Spray nozzles hang on thin rods under a drone's arms, where they strike crops and the ground. This part holds a rod to the underside of its pod and must let it swing about 10° any way, then bring it back.

Datum: on the pod's underside, level with the tips of its cooling fins, midway between its two screw threads.
- The threads are M3, 28.4 mm apart along the arm, in 7 mm bosses level with the fin tips. The tips are 1.8 mm wide, at a pitch of 5.5 mm.
- The rod is an aluminium tube, 14 mm outside with a 1 mm wall. It leans 4° toward the aircraft's centre, on a line through the datum.
- Along that line the rod's top is 21 mm down. A 5 mm hole crosses it at 39 mm, square to the arm, and a hose enters its inboard side from 68 mm down.
- The rod must not drop out, yet come off by hand for cleaning.
- Rod and nozzle weigh under 100 g.
- Sun, spray chemicals and rinsing water, -20 to 50 °C.

We need 12,000 a year.

A joint that bends every way and springs back is simplest as one piece of rubber. EPDM stands sun and water-based sprays, and the part is pressed in a mould that opens along the rod's axis.

The foot is 40 x 24 mm and 4 mm thick. Its two holes are 4.5 mm, so metal spacers can take the M3 screws' clamping force and the rubber isn't crushed. The spacers need 6.6 mm flanges to hold the foot up, since a screw's 5.5 mm head would cover only 0.5 mm of rubber round the hole. The flange covers 1 mm; whether that holds as the rod is pulled off is to be tested too.

The stem leans 4° and tapers from 21.5 to 18.5 mm. It ends 49 mm down, 19 mm short of the hose's entry. Both screw holes end at the foot's underside. If the inboard one ran on, it would cut a groove in the stem from 30 mm down. The groove would be 0.7 mm deep at the stem's end, where it would thin the wall from 2.4 to 1.7 mm. Between the foot and the rod's top there are 17 mm of hollow rubber with a wall of about 5 mm, and the bending happens there.

Below that, the bore is 13.65 mm, 2.5 % under the rod, so it grips over 28 mm. Grip alone could creep, so two pips inside the bore spring into the rod's cross hole. They taper from 5 to 3.6 mm, so that a firm pull by hand should free them; that is to be tested.

CAD program (CadQuery, mm):

```python
"""Nozzle mount. z points up and x outward along the arm; the brief's datum is at (-7, 0, -19)."""

import cadquery as cq

STRETCH = 0.025
FIN_Z = -19
NOZZLE_X, NOZZLE_CANT = -7, 4  # the rod leans inboard, toward the aircraft's centre
NOZZLE_SCREWS = [(x, 0) for x in (-14.2, 14.2)]  # the pod's standard nozzle face: two M3, 28.4 apart
MOUNT_T = 4
MOUNT_END = -68
ROD_D = 14
ROD_WALL = 1
ROD_TOP = -40
PIP_Z = -58
PIP_D = 5
LIMITER_D = 4.5

STEM_TOP = FIN_Z - MOUNT_T + 1
BORE_R = ROD_D * (1 - STRETCH) / 2

stem = (
    cq.Workplane("XZ")
    .polyline([(0, STEM_TOP), (21.5 / 2, STEM_TOP), (18.5 / 2, MOUNT_END), (0, MOUNT_END)])
    .close()
    .revolve(360, (0, 0), (0, 1))
)
bore = (
    cq.Workplane("XZ")
    .polyline([
        (0, FIN_Z),
        ((ROD_D - 4) / 2, FIN_Z),
        ((ROD_D - 3) / 2, ROD_TOP),
        (BORE_R, ROD_TOP),
        (BORE_R, MOUNT_END),
        (0, MOUNT_END),
    ])
    .close()
    .revolve(360, (0, 0), (0, 1))
)
stem = stem.cut(bore)

# Two pips spring into the rod's cross hole
for s in (-1, 1):
    pip = cq.Solid.makeCone(
        PIP_D / 2,
        (PIP_D - 1.4) / 2,
        ROD_WALL + 0.2,
        cq.Vector(0, s * (ROD_D / 2 + 0.2), PIP_Z),
        cq.Vector(0, -s, 0),
    )
    stem = stem.union(cq.Workplane(obj=pip))

# A drop rod's frame, seen from its pod
stem = stem.rotate((0, 0, FIN_Z), (0, 1, FIN_Z), NOZZLE_CANT).translate((NOZZLE_X, 0, 0))

# The holes go through the foot alone: the stem, which leans across the inboard one's line, is added after them
part = (
    cq.Workplane("XY", origin=(NOZZLE_X, 0, FIN_Z))
    .rect(40, 24)
    .extrude(-MOUNT_T)
    .edges("|Z")
    .fillet(11)
    .faces(">Z")
    .workplane(origin=(NOZZLE_X, 0, FIN_Z))
    .pushPoints(NOZZLE_SCREWS)
    .hole(LIMITER_D)
    .union(stem)
)

result = part
```
